The tool flange of a robot wrist runs in a crossed-roller bearing. Clamp the bearing's outer ring and carry the front seal. Datum is the ring's front face, 76 mm outside and about 69 mm inside, which stands 0.2 mm above the aluminium cover round it. The cover has six M3 threads on a 90 mm circle, the first 30° from the direction of the wrist motor; other screw heads begin 55 mm from the axis.

The flange passes through, 70 mm in diameter, with a 70 × 80 × 5 lip seal. A rotating tool mount, 86 mm across, begins 10.8 mm ahead of the datum. A payload of 180 N acting 165 mm ahead tilts the bearing with 30 N m. An 8 mm gauge key must find a slot in the rim, opposite the wrist motor. Spatter reaches this face. Volume is 300 a year.

Ring clamp and seal seat share one axis, so one turned ring does both. Its back face bears on the 0.2 mm proud bearing ring, so the screws clamp the ring before they can close on the cover. Liquid sealant fills the 0.2 mm gap that stays under the rim, or dirt and water could get in round the seal.

The bore is 71.5 mm for the first 3 mm. That overlaps the outer ring by 2.25 mm, of which 1.45 mm bears after the bore's 0.5 mm chamfer and the ring's 0.3 mm corner, and clears the flange by 0.75 mm. It then opens to 80 mm for the 5 mm seal. The total of 8 mm stays 2.8 mm behind the tool mount. An outside of 100 mm covers the screw circle and clears the neighbouring heads.

Tilting loads one screw with 2 × 30 / (6 × 0.045) = 222 N, which is little for an M3. The heads are sunk 4 mm. C45 keeps the 3 mm lip stiff. It is turned from hollow bar, drilled, slotted 2.5 mm deep for the key, and blackened.

The part in build123d (millimetres):

```python
"""Bearing retainer."""

import math
from collections import namedtuple
from build123d import *

STOCK = 3  # how far the slot's cut reaches above the face
LEAD = 0.5  # lead-in chamfer
DRILL_POINT = 140
PITCH = {3: 0.5, 4: 0.7, 5: 0.8, 6: 1, 8: 1.25, 10: 1.5, 12: 1.75, 16: 2}
CLEAR = {3: 3.4, 4: 4.5, 5: 5.5, 6: 6.6, 8: 9, 10: 11, 16: 18}
WAYS = {"+X": (1, 0, 0), "-X": (-1, 0, 0), "+Y": (0, 1, 0), "-Y": (0, -1, 0), "+Z": (0, 0, 1), "-Z": (0, 0, -1)}


def facing(way, x=0, y=0, z=0):
    """The plane through a point that looks that way."""
    return Plane((x, y, z), (0, 1, 0) if "X" in way else (1, 0, 0), WAYS[way])


def spots(way, level, points):
    """Planes at a level along an axis; points are (y, z) on an X face, (x, z) on a Y face and (x, y) on a Z face."""
    k = "XYZ".index(way[1])
    return [facing(way, *p[:k], level, *p[k:]) for p in points]


def polar(r, angle, centre=(0, 0)):
    return (centre[0] + r * math.cos(math.radians(angle)), centre[1] + r * math.sin(math.radians(angle)))


def bolt_circle(d, count, first=0, centre=(0, 0)):
    return [polar(d / 2, first + 360 * k / count, centre) for k in range(count)]


def outline(corners, inset=0):
    """The face inside lines and arcs that run round the circles."""
    circles = [(Vector(u, v), r - inset) for u, v, r in corners]
    if len(circles) == 1:
        return Face(Wire.make_circle(circles[0][1], Plane(circles[0][0])))
    normals = []
    for (a, ra), (b, rb) in zip(circles, circles[1:] + circles[:1]):
        along, lean = (b - a).normalized(), (ra - rb) / (b - a).length
        normals.append(along * lean + Vector(along.Y, -along.X) * math.sqrt(1 - lean * lean))
    edges = []
    for k, (centre, r) in enumerate(circles):
        before, after, (following, rf) = normals[k - 1], normals[k], circles[(k + 1) % len(circles)]
        turn = math.degrees(math.atan2(before.cross(after).Z, before.dot(after))) % math.copysign(360, r)
        edges.append(Edge.make_three_point_arc(centre + before * r, centre + before.rotate(Axis.Z, turn / 2) * r, centre + after * r))
        edges.append(Edge.make_line(centre + after * r, following + after * rf))
    return Face(Wire(edges))


def layer(axis, level, corners, inset=0):
    """An outline laid across an axis at that level."""
    return {"X": Plane.YZ.offset(level), "Y": Plane.XZ.offset(-level), "Z": Plane.XY.offset(level)}[axis] * outline(corners, inset)


def prism(axis, start, end, corners, inset=0):
    return Solid.extrude(layer(axis, start, corners, inset), Vector(WAYS["+" + axis]) * (end - start))


Turned = namedtuple("Turned", "start outside inside lead", defaults=((), LEAD))


def contour(shape, inside=False):
    """The (r, z) points of the outside or the bore, with a chamfer on each edge that stands out."""
    steps, side = (shape.inside, -1) if inside else (shape.outside, 1)
    if not steps:
        return [(0, shape.start), (0, shape.outside[-1][1])]
    points, start = [], shape.start
    for k, (d, end) in enumerate(steps):
        for z, way, other in ((start, 1, k - 1), (end, -1, k + 1)):
            stands_out = d and shape.lead and (not 0 <= other < len(steps) or side * (d - steps[other][0]) > 3 * shape.lead)
            points += [(d / 2 - side * shape.lead, z), (d / 2, z + way * shape.lead)][::way] if stands_out else [(d / 2, z)]
        start = end
    return points


def half_section(shape):
    return Face(Wire.make_polygon([(r, 0, z) for r, z in contour(shape) + contour(shape, True)[::-1]]))


Facing = namedtuple("Facing", "name way level corners hole stock", defaults=(0, STOCK + 1))
Pocket = namedtuple("Pocket", "name way level corners depth stock", defaults=(0,))
Seat = namedtuple("Seat", "name way level points d depth cored fit stock", defaults=(0, False, 0))
Drilled = namedtuple("Drilled", "name way level points d depth")
Reamed = namedtuple("Reamed", "name way level points d depth")
Tapped = namedtuple("Tapped", "name way level points d depth pitch", defaults=(None,))


def pilot(hole):
    """Diameter and full depth of the drill for a hole."""
    if isinstance(hole, Tapped):
        pitch = hole.pitch or PITCH[hole.d]
        return round(hole.d - pitch + 0.001, 1), hole.depth + 2 * pitch
    return (hole.d - 0.2, hole.depth + 1) if isinstance(hole, Reamed) else (hole.d, hole.depth)


def hollows(feature):
    """The solids that a feature takes away."""
    sign = 1 if "+" in feature.way else -1
    if isinstance(feature, (Facing, Pocket)):
        floor = feature.level - sign * getattr(feature, "depth", 0)
        return [prism(feature.way[1], floor, feature.level + sign * feature.stock, feature.corners)]
    r = feature.d / 2
    if isinstance(feature, Seat):
        mouth = [(r + LEAD, 0), (r, -LEAD)] if feature.fit else [(r, feature.stock)]
        points = [(0, mouth[0][1]), *mouth, (r, -feature.depth), (0, -feature.depth)]
    else:
        drill, depth = pilot(feature)
        beyond = [] if isinstance(feature, Drilled) else [(drill / 2, -feature.depth), (drill / 2, -depth)]
        points = [(0, 0), (r, 0), (r, -feature.depth), *beyond, (0, -depth - drill / 2 / math.tan(math.radians(DRILL_POINT / 2)))]
    tool = Solid.revolve(Face(Wire.make_polygon([(u, 0, z) for u, z in points])), 360, Axis.Z)
    return [tool.moved(plane.location) for plane in spots(feature.way, feature.level, feature.points)]


def machine(*features):
    """Cuts the features, one after the other, from the part that is being built."""
    for feature in features:
        add(hollows(feature), mode=Mode.SUBTRACT, clean=False)


def zero_notch(way, level, centre, angle, inner, outer, width=8, depth=7):
    """Each joint has a notch in both its links, cut with their seats. A gauge key enters the pair only at the axis's zero."""
    return Pocket("zero notch", way, level, [(*polar(r, angle, centre), width / 2) for r in (inner, outer)], depth, STOCK)


def turned_piece(shape, *features):
    with BuildPart() as piece:
        revolve(half_section(shape), Axis.Z)
        machine(*features)
    return piece.part


FLANGE_SEAL = (70, 80, 5)
RETAINER_THICK = 8
RETAINER_SCREWS = bolt_circle(90, 6, 30)
RETAINER = Turned(0, [(100, RETAINER_THICK)], [(71.5, 3), (FLANGE_SEAL[1], RETAINER_THICK)])
RETAINER_CUTS = [Seat("screw heads", "+Z", RETAINER_THICK, RETAINER_SCREWS, 6.5, 4), Drilled("screws", "+Z", 4, RETAINER_SCREWS, CLEAR[3], 5), zero_notch("+Z", RETAINER_THICK, (0, 0), 180, 47, 52, depth=2.5)]

result = turned_piece(RETAINER, *RETAINER_CUTS)
```
